A 30 t flatbed transfer cart needs cross members that carry its wheel loads in to two lengthwise girders. Dimensions are from the cart's centreline and the deck's underside.

- Lies under the deck, between side skirts whose inner faces are 2,952 mm apart.
- Girders have their webs at 200 and 400 mm on each side.
- A drive wheel's 125 kN acts 1,150 mm out and is shared by two members.
- The foremost member also takes 40 kN of wheel pull, fore and aft, 346 mm below the deck's underside.
- In some members a lifting link hangs inside each end. Its pin lies 40 mm in from the end; the link reaches 155 mm below the pin and needs 40 mm above it.
- The underside may lie at most 230 mm below the deck.
- Indoor use; 240 a year.

The member must bend, twist and house a link, so I take a closed box: 220 × 220 × 10 hollow section in S355.

Bending: 62.5 kN × 750 mm from the girder's outer web is 47 kN·m. Over a section modulus of about 535 cm³ that is 88 MPa.

Twist: 40 kN acts 236 mm below the box's middle, so 9.4 kN·m. A closed box takes this at about 11 MPa of shear; an open I-section would twist far more.

The link needs 195 mm of clear height. The box has 200 inside; a 200 mm section with the same wall would have 180 and foul it.

The beam is sawn square to 2,952 mm, so both ends meet the skirts. It has no holes: everything else is welded to it.

The model, in build123d:

```python
"""Heavy beam.

Its length runs along z, across the cart, and y is up. The origin is the middle of the box:
110 mm below the deck's underside, and 3 mm off the cart's centreline, toward the thinner skirt.
"""

from functools import cache
from build123d import *

DECK_W = 3000
OVERHANG = 15
SIDE_X = DECK_W / 2 - OVERHANG
SKIRT_T = 6
SERVICE_T = 12
INNER_X = SIDE_X - SKIRT_T
SERVICE_X = SIDE_X - SERVICE_T
HEAVY, HEAVY_WALL, HEAVY_R = 220, 10, 20  # EN 10219 hollow section
BEAM_L = INNER_X + SERVICE_X
CUT = Mode.SUBTRACT


@cache
def hollow_section(w, h, wall, r, length):
    with BuildPart() as beam:
        with BuildSketch():
            RectangleRounded(w, h, r)
            RectangleRounded(w - 2 * wall, h - 2 * wall, r - wall, mode=CUT)
        extrude(amount=length / 2, both=True)
    return beam.part


result = hollow_section(HEAVY, HEAVY, HEAVY_WALL, HEAVY_R, BEAM_L)
```
